Needed 1,200 times a year: the input shaft of a robot's wrist drive, which brings up to 1 N m from a belt pulley to a strain wave generator at 4,500 rpm. Along the axis, from the inner side of a ball bearing of 8 by 16 by 5 mm, there follow outward the bearing, a 4.5 mm spacer and a pulley with 6 mm of bore length, both of 8 mm bore, and a 1 mm disc that an M3 × 8 screw holds on the pulley's face (the pulley also has an M3 set screw, and its belt runs with its middle at 11.75 mm, on a pitch diameter of 28.6 mm); inward, the generator's hub (bore 8 mm, two M3 set screws) must lie from 1.3 to 12.4 mm, and a bearing of 5 by 11 by 5 mm from 26.9 to 31.9 mm. That small bearing sits in another body, whose distance varies by a tenth or two, and the shaft is pushed into it blind with the generator already on.

Only one bearing may locate the shaft, since the other sits in a body whose distance varies. The 8 mm bearing does it. A collar of 10 mm diameter, 1.3 mm wide, stands against its inner side, and an M3 thread in the shaft's end pulls pulley, spacer and bearing ring onto that collar. The shaft ends 0.3 mm inside the pulley, so the screw really clamps.

The collar's other face positions the generator. An E-clip in a 6 mm groove holds it there, and its set screws pass the torque. The tip, 4.99 mm thick, slides into the small bearing, and its shoulder stops 0.3 mm short, which takes up the variation. A 6.5 mm step in between lets the generator slide on from that end.

1 N m twists the 8 mm section with 16 × 1,000 / (π × 8³) = 10 MPa. The belt bends it more: 1 N m takes 1,000 / 14.3 = 70 N of pull, and with pretension, counted as twice that, 140 N act 9.25 mm outside the bearing's middle. That makes 32 × 140 × 9.25 / (π × 8³) = 26 MPa, reversed at each turn. The E-clip's groove has it worse: the small bearing, 31.9 mm from the other, holds against the belt with 140 × 9.25 / 31.9 = 41 N, and 17 mm from its middle the 6 mm section bears 32 × 41 × 17 / (π × 6³) = 33 MPa, reversed likewise. Plain C45 bears some 250 MPa of that, so it does, even with half lost at the collar's sharp corner and four fifths at the groove's. It is turned in a collet, and the journals are ground in one holding to run true.

The part in FreeCAD (millimetres):

```python
"""B shaft, along z. The inner side of the 8 mm bearing lies at z = 49.5, and outward, to the pulley, is +z."""

import FreeCAD as App
import Part
from FreeCAD import Vector

SMALL_PLAY = 0.01
WAVE_CUP = 21.4
SMALL_SHAFT_L = 14.7
JOURNAL = 8
BEARING_685 = (5, 11, 5)
FORE_X = 50
FORK_X = 42
B_WAVE_X = FORK_X
B_OUTPUT_X = B_WAVE_X - WAVE_CUP
SHAFT_END_X = FORE_X + SMALL_SHAFT_L
B_END_PLAY = 0.3  # the 8 mm bearing locates the shaft, whose tip floats in the 5 mm bearing
B_SHAFT_START = B_OUTPUT_X - 2.5
B_SHAFT = [(BEARING_685[0] - SMALL_PLAY, B_OUTPUT_X + 2 + B_END_PLAY), (6.5, 30), (JOURNAL, 48.2), (10, 49.5), (JOURNAL, SHAFT_END_X)]  # (diameter, end)
B_SHAFT_EDGE = 0.3
E_CLIP, E_CLIP_GROOVE = (6, 12, 0.7), (36.3, 37.1)  # holds the wave generator against the collar of the shaft
SHAFT_END_HOLE_D, SHAFT_END_HOLE_DEPTH = 3, 8


def spin(points):
    """Revolve a closed (radius, z) outline about the z axis."""
    corners = [Vector(r, 0, z) for r, z in points]
    face = Part.Face(Part.makePolygon(corners + corners[:1]))
    return face.revolve(Vector(0, 0, 0), Vector(0, 0, 1), 360)


def half_section(start, steps, edge):
    """The (radius, z) outline of a turned piece, with a chamfer on each outside corner."""
    points = [(0, start)]
    diameters = [0] + [d for d, end in steps] + [0]
    begin = start
    for i, (d, end) in enumerate(steps):
        r = d / 2
        if d > diameters[i]:
            points += [(r - edge, begin), (r, begin + edge)]
        else:
            points.append((r, begin))
        if d > diameters[i + 2]:
            points += [(r, end - edge), (r - edge, end)]
        else:
            points.append((r, end))
        begin = end
    points.append((0, begin))
    return points


shaft = spin(half_section(B_SHAFT_START, B_SHAFT, B_SHAFT_EDGE))

end_hole = Part.makeCylinder(SHAFT_END_HOLE_D / 2, SHAFT_END_HOLE_DEPTH, Vector(0, 0, SHAFT_END_X - SHAFT_END_HOLE_DEPTH))
shaft = shaft.cut(end_hole)

low, high = E_CLIP_GROOVE
groove = spin([(E_CLIP[0] / 2, low), (JOURNAL, low), (JOURNAL, high), (E_CLIP[0] / 2, high)])
shaft = shaft.cut(groove)

result = shaft
Part.show(result)
```
